A robot's saw head bolts to an ISO 9409-1-200-6-M12 tool flange, 236 mm across, but its back plate must stand off from it: an 8 mm hose bracket with 10 mm screw heads sits behind the plate, and a fixed gauge bar ends 3 mm behind the flange's face, in the bracket's path. Flange and plate each have a 125 mm H7 recess, 8 and 6 mm deep; six M12 screws on a 200 mm circle clamp plate, spacer and flange together, and a 12 mm pin on that circle runs from the flange into the plate. The joint takes up to 3.5 kN m of twist in water and slurry, and 20 are needed a year.

Bracket and screw heads need 18 mm behind the plate. A 30 mm spacer leaves 12 mm to the flange's face and 15 mm to the gauge bar.

Everything that matters is round, so it is turned from 6061-T6 and then drilled. Aluminium keeps weight off the end of the arm. Spigots of 124.95 mm, 6 mm long toward the flange and 5 mm toward the plate, centre the stack and do not reach the bottom of either recess. A 90 mm bore takes out weight where it carries little.

Friction carries the twist: 3,500 / (6 × 0.1 × 0.15) = 39 kN per M12 screw. The faces therefore stay full width, 236 mm. The pin passes through a 12.5 mm hole with play, so that it sets the plate's angle directly to the flange and the spacer adds no error to it.

An M12 screw of class 8.8 gives about 42 kN at best, which leaves nothing for scatter in tightening, so the screws are class 10.9, tightened to about 60 kN; a quarter less still leaves 45 kN. The plate does not bear that under bare heads: it is 6061-T6 too, and under an 18 mm head round a 13.5 mm hole the pressure is 60,000 / 111 = 540 MPa, twice its yield of 276 MPa. Hardened washers 24 mm across bring it down to 60,000 / 309 = 194 MPa, but do not go into the plate's 20 mm counterbores. The plate's designer is therefore asked to open these to 26 mm before the joint is made. Their depth of 16 mm can stay, as washer and head take 2.5 + 12 = 14.5 mm, and so can the 60 mm screws, which still reach 60 - 2.5 - 14 - 30 = 13.5 mm into the flange, more than the 10.8 mm of a nut. The spacer is the same either way.

CAD program (build123d, mm):

```python
"""Adapter."""

import math
from collections import namedtuple
from build123d import *

SLIP = 0.05  # play of a pilot, off the shaft
PITCH = {3: 0.5, 4: 0.7, 5: 0.8, 6: 1, 8: 1.25, 10: 1.5, 12: 1.75, 16: 2, 20: 2.5, 24: 3}
CLEAR = {3: 3.4, 4: 4.5, 5: 5.5, 6: 6.6, 8: 9, 10: 11, 12: 13.5, 16: 17.5, 20: 22, 24: 26}
FLANGE_D = 236
FLANGE_CIRCLE = 200
FLANGE_PILOT = 125
ADAPTER_T = 30
Holes = namedtuple("Holes", "plane points d depth kind", defaults=("through",))  # through, blind, tap, tap through, tap fine, ream, ream through, counterbore, pointed
WAYS = {"+X": (1, 0, 0), "-X": (-1, 0, 0), "+Y": (0, 1, 0), "-Y": (0, -1, 0), "+Z": (0, 0, 1), "-Z": (0, 0, -1)}
CENTRE = [(0, 0)]


def facing(way, x=0, y=0, z=0):
    return Plane((x, y, z), x_dir=(0, 1, 0) if "X" in way else (1, 0, 0), z_dir=WAYS[way])


def polar(r, angle, about=(0, 0)):
    return about[0] + r * math.cos(math.radians(angle)), about[1] + r * math.sin(math.radians(angle))


def circle_of(d, count, start=None):
    return [polar(d / 2, (180 / count if start is None else start) + 360 * k / count) for k in range(count)]


def drilled_depth(holes):
    return holes.depth + (3 * PITCH[holes.d] if holes.kind == "tap" else 0)


def chamfered(profile, size):
    """An anticlockwise profile of (radius, z) with its square outside corners broken."""
    out = []
    for a, b, c in zip(profile[-1:] + profile, profile, profile[1:] + profile[:1]):
        u, v = Vector(b) - Vector(a), Vector(c) - Vector(b)
        if size and b[0] > 0 and u.normalized().cross(v.normalized()).Z > 0.99 and min(u.length, v.length) > 2.2 * size:
            out += [tuple(Vector(b) - u.normalized() * size)[:2], tuple(Vector(b) + v.normalized() * size)[:2]]
        else:
            out.append(b)
    return out


def outline(points, plane=Plane.XY):
    """A polygon; a third figure at a corner is its radius."""
    if sum(a[0] * b[1] - a[1] * b[0] for a, b in zip(points, points[1:] + points[:1])) < 0:
        points = points[::-1]
    with BuildSketch(plane) as sketch:
        Polygon(*[p[:2] for p in points], align=None)
        for p in points:
            if len(p) > 2:
                fillet(sketch.vertices().sort_by_distance((p[0], p[1], 0))[0], p[2])
    return sketch.sketch


def pear(a, d_a, b, d_b, plane=Plane.XY):
    """Two circles on the x axis, a before b, and their tangents."""
    angle = 90 + math.degrees(math.asin((d_b - d_a) / 2 / (b - a)))
    with BuildSketch(plane) as sketch:
        with BuildLine():
            front = ThreePointArc(*[polar(d_b / 2, t, (b, 0)) for t in (-angle, 0, angle)])
            rear = ThreePointArc(*[polar(d_a / 2, t, (a, 0)) for t in (angle, 180, -angle)])
            Line(front @ 1, rear @ 0)
            Line(rear @ 1, front @ 0)
        make_face()
    return sketch.sketch


def turned(profile, plane=Plane.XY, lead=0, mode=Mode.ADD):
    section = Plane(plane.origin, x_dir=plane.x_dir, z_dir=-plane.y_dir)
    revolve(outline(chamfered(profile, lead) if lead else profile, section), Axis(plane.origin, plane.z_dir), mode=mode)


def disc(plane, d, height, points=CENTRE, bore=0, taper=0, mode=Mode.ADD):
    with BuildSketch(plane) as sketch:
        with Locations(*points):
            Circle(d / 2)
            if bore:
                Circle(bore / 2, mode=Mode.SUBTRACT)
    extrude(sketch.sketch, height, taper=taper, mode=mode)


def machine(features):
    """Cuts seats and holes. Threads are drawn at their major diameter."""
    for f in features:
        if isinstance(f, Holes) and (f.kind == "pointed" or f.kind == "ream" and f.d > 25):
            turned([(0, -f.depth - 0.3 * f.d), (f.d / 2, -f.depth), (f.d / 2, 1), (0, 1)], f.plane, mode=Mode.SUBTRACT)
        elif isinstance(f, Holes):
            disc(f.plane.offset(0.5), f.d, -f.depth - 0.5, f.points, mode=Mode.SUBTRACT)
            if f.kind == "tap":
                disc(f.plane, f.d - PITCH[f.d], -drilled_depth(f), f.points, mode=Mode.SUBTRACT)
        elif f.length:
            extrude(pear(-f.length / 2, f.d, f.length / 2, f.d, f.plane), f.height, dir=f.plane.z_dir, mode=Mode.SUBTRACT)
        elif f.lead:
            r = f.d / 2
            turned([(0, 0), (r, 0), (r, f.lead - 1), (r + 1.5, f.lead + 0.5), (0, f.lead + 0.5)], f.plane, mode=Mode.SUBTRACT)
        else:
            disc(f.plane, f.d, f.height, mode=Mode.SUBTRACT)


FLANGE_HOLES, FLANGE_PIN = circle_of(FLANGE_CIRCLE, 6), [(FLANGE_CIRCLE / 2, 0)]
ADAPTER = [(45, -6), ((FLANGE_PILOT - SLIP) / 2, -6), ((FLANGE_PILOT - SLIP) / 2, 0), (FLANGE_D / 2, 0), (FLANGE_D / 2, ADAPTER_T),
           ((FLANGE_PILOT - SLIP) / 2, ADAPTER_T), ((FLANGE_PILOT - SLIP) / 2, ADAPTER_T + 5), (45, ADAPTER_T + 5)]
ADAPTER_CUTS = [Holes(facing("-Z"), FLANGE_HOLES, CLEAR[12], ADAPTER_T), Holes(facing("-Z"), FLANGE_PIN, 12.5, ADAPTER_T)]  # the pin passes clear, and clocks the back plate
profile = ADAPTER
features = ADAPTER_CUTS
lead = 1

with BuildPart() as part:
    turned(profile, lead=lead)
    machine(features)

result = part.part
```
